To creep a glass pane sideways into its frame, the user of our lifter turns a screw by hand, often in gloves. I need the knob.

The screw has 3 mm lead and ends in a plain 9.98 mm journal. Count from the face of the flanged bush it runs in: the knob starts 0.2 mm out, and the journal ends 15 mm further on. The bush's flange is 18 mm across. A 4 x 28 mm spring pin goes right through knob and journal, 7.5 mm from the knob's inner end.

The knob also keeps the screw from sliding inward, so it must bear on the flange with up to 2.7 kN, when the head is swung aside and then tilted until the screw stands upright. With the screw level, the slide needs 500 N to move it. There is open space all round. It gets wet and knocked; we fit 100 a year.

Moving 500 N takes 500 x 3 mm / 2π = 0.24 N m, and about three times that with thread friction, 0.72 N m. The knob also rubs on the bush's flange, on average 7 mm from the axis: at a friction of 0.15, that takes 500 N x 0.15 x 7 mm = 0.53 N m more. On a 62 mm head, the fingers push with 1.25 N m / 31 mm, some 40 N.

A smooth rim is too slippery for that in wet gloves: at a friction of 0.3, thumb and fingers must each squeeze it with some 67 N, turn after turn. So ten flutes run along the rim, 3 mm deep and of 10 mm radius, and gloved fingertips lie in them. Halfway up a flute's side, 29 mm from the axis, the wall slopes 27° to the rim, and the same friction adds 17°. Thumb and fingers then each squeeze with 1.25 N m / (2 x 29 mm) / tan 44°, some 22 N.

The hub is 28 mm across and 15 mm long. It covers the whole 18 mm flange, so the thrust is spread, and it matches the length of the spring pin. The head adds 15 mm, which gives the fingers a broad rim away from the bearing.

The bore is 10.1 mm and blind, 17 mm deep, so the journal never bottoms and the outer face stays closed to rain. The 4 mm cross hole runs right through the hub.

At 100 a year, a moulded knob would need a tool or a steel insert for the thrust. This one is turned from free-cutting bar, fluted with a 20 mm end mill, cross-drilled, deburred and zinc plated. Its outer edges have 1 mm chamfers.

The model, in CadQuery:

```python
"""Shift knob; z runs outward from its inner end, which stands 0.2 mm off the face of the bush."""

import cadquery as cq

SHIFT_JOURNAL_D = 10
KNOB_HUB_D = 28
KNOB_HUB_L = 15
KNOB_PIN_D = 4
KNOB_D = 62
KNOB_L = 30
EDGE = 1
# Flutes for gloved fingertips, milled along the whole rim; the cutter passes clear of the hub
FLUTES, FLUTE_D, FLUTE_DEEP = 10, 20, 3

hub_r, knob_r = KNOB_HUB_D / 2, KNOB_D / 2
profile = [
    (0, 0),
    (hub_r - EDGE, 0),
    (hub_r, EDGE),
    (hub_r, KNOB_HUB_L),
    (knob_r - EDGE, KNOB_HUB_L),
    (knob_r, KNOB_HUB_L + EDGE),
    (knob_r, KNOB_L - EDGE),
    (knob_r - EDGE, KNOB_L),
    (0, KNOB_L),
]
piece = cq.Workplane("XZ").polyline(profile).close().revolve(360, (0, 0, 0), (0, 1, 0))

# Blind end hole with its drill point
bore_d = SHIFT_JOURNAL_D + 0.1
bore_depth = KNOB_HUB_L + 2
end_hole = (
    cq.Workplane("XZ")
    .polyline([(0, 0), (bore_d / 2, 0), (bore_d / 2, bore_depth), (0, bore_depth + 0.3 * bore_d)])
    .close()
    .revolve(360, (0, 0, 0), (0, 1, 0))
)

# Pin hole across the hub
pin_hole = (
    cq.Workplane("YZ", origin=(0, 0, KNOB_HUB_L / 2))
    .circle(KNOB_PIN_D / 2)
    .extrude(KNOB_HUB_D / 2, both=True)
)

flutes = (
    cq.Workplane("XY")
    .polarArray(knob_r - FLUTE_DEEP + FLUTE_D / 2, 0, 360, FLUTES)
    .circle(FLUTE_D / 2)
    .extrude(KNOB_L)
)

result = piece.cut(end_hole).cut(pin_hole).cut(flutes)
```
